A hand lever on a pipe saw is held in two positions by a sprung pin, and this piece houses pin and spring at the lever's end; 200 a year, used outdoors with gloves. Heights count from the lever's underside: the lever is 15 mm thick with a 13 mm hole; the pin has an 8.9 mm piston from 1 to 10 mm, then a 6.4 mm shoulder up to 25 mm and a 4.9 mm stem. On the piston stands a spring of 8.4 mm diameter that must be 20 mm long at rest, pushing with about 8 N; the pin has to stop after 5 mm of lift, and the pull knob on its stem comes to rest at 37 mm.

One stepped bore does three jobs. At 9 mm it guides the piston and houses the spring up to a height of 30 mm. That end face is the spring's seat, 20 mm above the piston, and also the lift stop, because the pin's shoulder at 25 mm meets it after 5 mm. Above it, a 5 mm bore guides the stem, so the pin is held straight at two places.

Outside, a 12.95 mm seat fills the lever's hole, with 2 mm of wall left. A 17 mm shoulder rests on the lever's top, and a set screw in the lever holds the seat. The top, a 19 mm rim, lies at 37 mm, where the knob lands.

The spring pushes with only 8 N, but a gloved hand can tug the knob against the lift stop with some 200 N. On the seat's ring section, π/4 × (12.95² − 9²) = 68 mm², that is 3 N/mm², so free-cutting steel 11SMnPb30 is strong enough. All of it is turned from bar, then zinc plated for outdoor use.

The part in CadQuery (millimetres):

```python
"""Index barrel. The lever's underside, from which heights count, lies at z = 120.3."""

import cadquery as cq

RUN = 0.05
TOP = 104
GASKET_T, LID_T = 0.5, 12.5
LID_TOP = TOP + GASKET_T + LID_T
PAD_H = 3
LEVER_W0 = LID_TOP + PAD_H + 0.3
LEVER_H = 15
BARREL_SEAT = 13
BARREL_L = 22

LEVER_W1 = LEVER_W0 + LEVER_H
BARREL_TOP = LEVER_W1 + BARREL_L
SPRING_TOP = BARREL_TOP - 7
INDEX_STEM = 5

seat_r = (BARREL_SEAT - RUN) / 2
stem_r = INDEX_STEM / 2
body_r, head_r, spring_r = 17 / 2, 19 / 2, 9 / 2
head_z = BARREL_TOP - 5

# The half section as (radius, z), with its outer corners chamfered.
INDEX_BARREL = [
    (seat_r - 0.5, LEVER_W0),
    (seat_r, LEVER_W0 + 0.5),
    (seat_r, LEVER_W1),
    (body_r - 0.5, LEVER_W1),
    (body_r, LEVER_W1 + 0.5),
    (body_r, head_z),
    (head_r - 0.9, head_z),
    (head_r, head_z + 0.9),
    (head_r, BARREL_TOP - 1),
    (head_r - 1, BARREL_TOP),
    (stem_r, BARREL_TOP),
    (stem_r, SPRING_TOP),
    (spring_r, SPRING_TOP),
    (spring_r, LEVER_W0 + 0.3),
    (spring_r + 0.3, LEVER_W0),
]

result = (
    cq.Workplane("XZ")
    .polyline(INDEX_BARREL)
    .close()
    .revolve(360, (0, 0, 0), (0, 1, 0))
)
```
